Design the hub between a drone's motor and its two hinged propeller blades.

Measure from the rotor axis and the motor's top face (z = 0).
- Motor: 10 mm spigot, 4 mm high; four M3 threads on a 24 mm circle at 45°. Its top is flat to 42 mm diameter and lies 0.5 mm lower from 44 mm outward.
- Blade pins: at x = ±30, 10 mm in diameter, pressed in from below, each with a head 12.5 mm across and 1.5 mm thick.
- Blade root: 30 mm round; with its washers and spring it fills 9.3 mm of height.
- A top plate over the blades holds the pins' upper ends and shares the motor's four screws.
- Each blade must swing 90° either way.
- Loads: 5 N m of torque, 2.7 kN outward on each pin.
- Wet, dusty air.
- 1,200 a year.

The blade pull decides this part. Each pin sits in a flange 8 mm thick with a rounded end of 11 mm radius. Beside the 10 mm hole and its head's recess, about 98 mm² of metal remain, so 2.7 kN gives 28 MPa of plain tension if the flange takes it all. But the blade pulls 8 mm above the flange's middle. Alone, the flange would also bend with 2,700 x 0.008 = 22 N m, which brings it to about 190 MPa beside the hole. So the top plate is needed: with the pin's upper end held, at most 1.7 kN and 7 N m are left to the flange, or about 75 MPa. That suits 6061-T6, milled and anodised.

A central block, 26 mm wide, rises 9.3 mm above the flanges and carries the top plate, so the four motor screws clamp solid metal and never squeeze the blades. The roots clear it by 2 mm and can swing past 90°.

The outline is a lozenge, 38 mm wide in the middle where the screws pass. The torque puts 5 / (4 x 0.012) = 104 N on each screw. Recesses 1.5 mm deep keep the pin heads flush, because the pins lie over the motor's rim with only 0.5 mm between. A chamfered 10 mm bore centres the hub on the spigot.

The model, in CadQuery:

```python
"""Propeller hub."""

import math
import cadquery as cq

SIDES = (1, -1)
CLEAR = {3: 3.4, 4: 4.5, 5: 5.5}
LEAD_IN = 0.5
PILOT_D, HUB_PCD = 10, 24
PIVOT_R = 30
HUB_T = 8
HUB_END_R = 11
HUB_MID_R = 19
HUB_BOSS_HALF = 13
ROOT_T = 6
BUSH_D = 10
BUSH_HEAD_T = 1.5
BUSH_SINK_D = 13
WASHER_T, SHIM_T = 1, 0.5
DISC_FITTED = 0.8
SHIM_Z = ROOT_T + 2 * WASHER_T
HUB_GAP = SHIM_Z + SHIM_T + DISC_FITTED


def hub_outline():
    """A lozenge tangent to the round middle and the two round ends."""
    cos = (HUB_MID_R - HUB_END_R) / PIVOT_R
    sin = math.sqrt(1 - cos**2)
    mid_x, mid_y = HUB_MID_R * cos, HUB_MID_R * sin
    end_x, end_y = PIVOT_R + HUB_END_R * cos, HUB_END_R * sin
    tip = PIVOT_R + HUB_END_R
    return (
        cq.Workplane("XY")
        .moveTo(end_x, -end_y)
        .threePointArc((tip, 0), (end_x, end_y))
        .lineTo(mid_x, mid_y)
        .threePointArc((0, HUB_MID_R), (-mid_x, mid_y))
        .lineTo(-end_x, end_y)
        .threePointArc((-tip, 0), (-end_x, -end_y))
        .lineTo(-mid_x, -mid_y)
        .threePointArc((0, -HUB_MID_R), (mid_x, -mid_y))
        .close()
    )


PIVOTS = [(s * PIVOT_R, 0) for s in SIDES]

beside_boss = (
    cq.Workplane("XY", origin=(0, 0, HUB_T))
    .pushPoints([(s * (HUB_BOSS_HALF + 20), 0) for s in SIDES])
    .rect(40, 40)
    .extrude(HUB_GAP)
)

hub = (
    hub_outline()
    .extrude(HUB_T + HUB_GAP)
    .cut(beside_boss)
    .faces("<Z").workplane(origin=(0, 0, 0))
    .hole(PILOT_D)
    .faces("<Z").edges(cq.selectors.RadiusNthSelector(0))
    .chamfer(LEAD_IN)
    .faces("<Z").workplane(origin=(0, 0, 0))
    .polarArray(HUB_PCD / 2, 45, 360, 4)
    .hole(CLEAR[3])
    .faces("<Z").workplane(origin=(0, 0, 0))
    .pushPoints(PIVOTS)
    .cboreHole(BUSH_D, BUSH_SINK_D, BUSH_HEAD_T)
)

result = hub
```
